- Backs up the contact bars of a gripper's jaw at mid-height, in one bay of its welded tube frame.
- The bay is 759 mm wide between two upright steel tubes, 30 mm deep. Datum: the face of the left one, seen from behind the frame.
- Four upright bars, 25 mm in diameter, cross the rail at 142, 315, 432 and 599 mm. Each is held to it by one 4.8 mm tapping screw, and their backs lie in the plane of the frame's front face.
- Load: up to 105 N from each bar, pushing the rail back.
- The jaw is lifted with the payload, so it should be light.
- Number needed: 80 a year.

The four bars together bend the rail with about 50 N·m near its middle, if its ends are taken as free to turn.

A 16 × 16 × 2 mm square tube is enough. At a screw hole its section modulus is about 320 mm³, so the stress is 50,000 / 320 = 156 MPa, below the 235 MPa yield of S235. It is about half as deep as the frame, and 759 mm of it weigh some 0.6 kg.

The tube is sawn square to fit between the uprights, where it is welded. Its front wall has four 3.9 mm pilot holes at the bars' places. The 2 mm wall gives the tapping screws their thread, so no nuts or inserts are needed, and the rear wall stays whole.

The part in FreeCAD (millimetres):

```python
"""Long middle rail. The origin is the tube's middle, 379.5 from the brief's datum; +X leads away from the datum, and +Z toward the bars."""

import FreeCAD as App
import Part
from FreeCAD import Vector

CARRIER_X = -125
ROD_AT = 456
JAW_L = 2300
JAW_T = 30
JAW_WALL = 2
STILE_W = 60
MID_W = 16
BARS_X = sorted(s * x for x in (53, 202, 331, 503, 676, 793, 960, 1135) for s in (-1, 1))
STILES_X = (CARRIER_X - ROD_AT, CARRIER_X + ROD_AT)


def rounded_bar(w, h, radius, length):
    """A bar along X, centred on the origin, with its long edges rounded."""
    bar = Part.makeBox(length, w, h, Vector(-length / 2, -w / 2, -h / 2))
    long_edges = [e for e in bar.Edges if abs(e.BoundBox.XLength - length) < 0.01]
    return bar.makeFillet(radius, long_edges)


def tube(w, h, wall, length, holes=()):
    """Sawn rectangular tube along X, w along Y and h along Z."""
    part = rounded_bar(w, h, 2 * wall, length)
    part = part.cut(rounded_bar(w - 2 * wall, h - 2 * wall, wall, length))
    for hole in holes:
        part = part.cut(hole)
    return part


BAR_PILOT = 3.9
MID_ENDS = [(-JAW_L / 2 + JAW_T, STILES_X[0] - STILE_W / 2), (STILES_X[0] + STILE_W / 2, STILES_X[1] - STILE_W / 2), (STILES_X[1] + STILE_W / 2, JAW_L / 2 - JAW_T)]


def pilots(xs, z, y=0):
    depth = JAW_WALL + 2
    return [Part.makeCylinder(BAR_PILOT / 2, depth + 0.5, Vector(x, y, z - depth)) for x in xs]


MID_HOLES = [pilots([x - (a + b) / 2 for x in BARS_X if a < x < b], MID_W / 2) for a, b in MID_ENDS]
k = 2

result = tube(MID_W, MID_W, JAW_WALL, MID_ENDS[k][1] - MID_ENDS[k][0], MID_HOLES[k])
Part.show(result)
```
